Radial stiffeners brace the cast steel drum under a heavy robot against its floor plate. Heights are from the foundation, radii from the turning axis.

- Foot: welded to the floor plate, whose top is at 20 mm.
- Back: welded to the drum, whose outside is at 753 mm radius at the foot and leans inward by 1.5 degrees as it rises.
- The drum's top is milled flat at 320 mm after all welding. The cutter sweeps past its rim.
- Anchors stand at 1,270 mm radius, midway between neighbouring stiffeners, and need room for a spanner.
- Load: each stiffener answers for one anchor, which pulls with up to 25 kN.
- People step between them.
- 45 a year.

This is a bracket loaded in its own plane, so a flat profile is enough: S355 plate 40 mm thick, plasma cut.

The anchor's pull acts 1,270 - 753 = 517 mm from the drum, which makes 12.9 kN m at the root. There the plate is 295 mm high, and the stress is 12.9e6 / (40 x 295² / 6) = 22 MPa. Toward the tip, where the gusset is low, the floor plate welded along its foot carries part of the load. Stiffness under the drum is worth more here than saved steel.

The top ends at 315, so the cutter that faces the drum at 320 passes over it. The back edge leans by the drum's 1.5 degrees and lies flat against it for the weld. The foot runs out to 1,130 and stops short of the anchor circle. The tip is 15 mm high instead of a feather edge, which leaves metal to weld round. Free edges are broken by 1 mm; the welded ones stay square.

The model, in FreeCAD:

```python
"""Gusset, drawn lying on its side: x is the radius from the turning axis, y the height from the foundation, z the plate's thickness."""

import math
import FreeCAD as App
import Part
from FreeCAD import Vector

DRAFT = 1.5
ROUGH_BREAK = 1
PLATE_T = 20
PEDESTAL_R = 745
PEDESTAL_TOP = 320
GUSSET_T = 40
GUSSET_TIP = 1130
GUSSET_TOP = 315
UP = Vector(0, 0, 1)
SLOPE = math.tan(math.radians(DRAFT))


def outline(points):
    corners = [Vector(x, y, 0) for x, y in points]
    return Part.Face(Part.makePolygon(corners + corners[:1]))


def free_edges(face, seams=()):
    """Of an outline and its windows: all but those that lie on the planes where it is welded."""
    return [e for e in face.Edges if all(abs((e.CenterOfMass - origin).dot(across)) > 0.01 for origin, across in seams)]


def pedestal_r(z):
    return PEDESTAL_R + SLOPE * (PEDESTAL_TOP - z)


def gusset(tip, top, *slope):
    return outline([(pedestal_r(PLATE_T), PLATE_T), (tip, PLATE_T), *slope, (pedestal_r(top), top)])


GUSSET_SIDE = gusset(GUSSET_TIP, GUSSET_TOP, (GUSSET_TIP, PLATE_T + 15), (PEDESTAL_R + 60, GUSSET_TOP))
GUSSET_SEAMS = [(Vector(pedestal_r(PLATE_T), PLATE_T, 0), across) for across in (Vector(0, 1, 0), Vector(1, SLOPE, 0))]

plate = GUSSET_SIDE.extrude(UP * GUSSET_T)
sides = [f for f in plate.Faces if f.BoundBox.ZLength < 0.01]
plate = plate.makeChamfer(ROUGH_BREAK, [e for side in sides for e in free_edges(side, GUSSET_SEAMS)])

result = plate
Part.show(result)
```
